A pump draws photoresist from a bottle through this part, which connects the 3/8 inch supply tube to a PTFE valve block and gives the block's 9.525 mm ceramic ball something to shut on. The block's port, measured from its 25.4 mm wide end face, has a 5/8-20 thread to 7.3 mm, then a Ø13.9 bore to its floor at 11 mm, where the ball waits; an 11.5 x 1.5 O-ring seals in that bore. Outside, the customer's 5/8-20 tube nut and ferrule must fit. Back pressure on the shut ball is 4 bar, or 8.6 bar with a blocked line; solvents include NMP and PGMEA. Yearly need: 300.

Everything here touches resist, and the ball wants a seat softer than itself. PFA serves for both, and turning cuts the ball's seat and the O-ring's seat in one chucking.

The inner end is a plug 11 mm long. Its face has a 90° cone, Ø10 at the mouth, which the ball touches on a Ø6.7 circle, outside the 5.5 mm bore. At 8.6 bar the ball presses with 35.6 mm² x 0.86 = 31 N. Behind the face, an 11.5 mm step holds the O-ring, squeezed 20% in the Ø13.9 bore.

A Ø25.4 flange stops on the block's face, so tightening does not load the seal. A hexagon 20.6 across takes a spanner while the supply nut is turned. The outer nose has the 5/8-20 thread, an 8 mm deep tube socket and a cone for the ferrule.

CAD program (OpenSCAD, mm):

```openscad
// Inlet seat. The supply's 3/8 inch PFA fitting, with the inlet ball's seat at z = 0.

$fn = 96;

PFA_THREAD = [15.88, 1.27];  // 5/8-20, 3/8 inch PFA fitting
TUBE_SOCKET = 9.6;
MOUTH_D = 12;
MOUTH_L = 3.5;
BLOCK_W = 25.4;
PFA_SOCKET = 8;
PFA_NECK = 14;
PFA_RELIEF = 2;
PFA_PILOT = 2;
PLUG_L = 11;
PLUG_RELIEF = 1.3;
PLUG_THREAD_L = 5.8;
PLUG_SEAL = [11.5, 1.5];  // the O-ring passes the thread's core untouched
PLUG_SEAL_D = 13.9;
PLUG_SEAL_W = 2.1;
INLET_L = 26;
INLET_FLANGE_T = 3;
INLET_HEX_L = 8;
INLET_AF = 20.6;
CHECK_BORE = 5.5;
SEAT_D = 10;
eps = 0.01;

// A round piece, from the (radius, z) corners of its half section.
module revolve(corners) {
    rotate_extrude() polygon(corners);
}

// A hexagon with its corners chamfered at both ends.
module hexagon(af, z0, z1) {
    r = af / 2 - 0.2;
    corner = af / sqrt(3) + 0.1;
    drop = (corner - r) * tan(30);
    intersection() {
        translate([0, 0, z0]) cylinder(r = af / sqrt(3), h = z1 - z0, $fn = 6);
        revolve([[0, z0], [r, z0], [corner, z0 + drop], [corner, z1 - drop], [r, z1], [0, z1]]);
    }
}

// A tube's socket down from z = 0, with the ferrule's cone.
module tube_socket(depth) {
    revolve([[0, eps], [MOUTH_D / 2, eps], [MOUTH_D / 2, 0], [TUBE_SOCKET / 2, -MOUTH_L],
             [TUBE_SOCKET / 2, -depth], [0, -depth]]);
}

// A 90 degree seat down from z = 0.
module ball_seat() {
    revolve([[0, eps], [SEAT_D / 2, eps], [SEAT_D / 2, 0], [0, -SEAT_D / 2]]);
}

// Corners of a plastic nose that ends at z, from its thread to the axis.
function pfa_nose(z) = [
    [PFA_THREAD[0] / 2, z - PFA_PILOT - 1],
    [PFA_NECK / 2, z - PFA_PILOT],
    [PFA_NECK / 2, z],
    [0, z]
];

// Corners of a check valve's plug, from its face at z = 0 over the O-ring's seat up to the shoulder that stops it.
function plug_end() =
    let (
        r = PFA_THREAD[0] / 2,
        neck = PFA_NECK / 2,
        root = PLUG_SEAL[0] / 2,
        land = PLUG_SEAL_D / 2 - 0.1,
        first = PLUG_L - PLUG_THREAD_L,
        last = PLUG_L - PLUG_RELIEF
    )
    [
        [0, 0], [root, 0], [root, PLUG_SEAL_W], [land, PLUG_SEAL_W], [land, first - 0.5],
        [r, first + 0.6], [r, last], [neck, last], [neck, PLUG_L]
    ];

// Corners of the relief between a shoulder at z and a nose's thread.
function pfa_neck(z) = [
    [PFA_NECK / 2, z],
    [PFA_NECK / 2, z + PFA_RELIEF],
    [PFA_THREAD[0] / 2, z + PFA_RELIEF]
];

flange = PLUG_L + INLET_FLANGE_T;
end = PLUG_L + INLET_L;

difference() {
    union() {
        revolve(concat(
            plug_end(),
            [[BLOCK_W / 2, PLUG_L], [BLOCK_W / 2, flange], [PFA_NECK / 2, flange]],
            pfa_neck(flange + INLET_HEX_L),
            pfa_nose(end)
        ));
        hexagon(INLET_AF, PLUG_L + 1, flange + INLET_HEX_L);
    }
    translate([0, 0, -1]) cylinder(d = CHECK_BORE, h = end + 2);
    rotate([180, 0, 0]) ball_seat();
    translate([0, 0, end]) tube_socket(PFA_SOCKET);
}
```
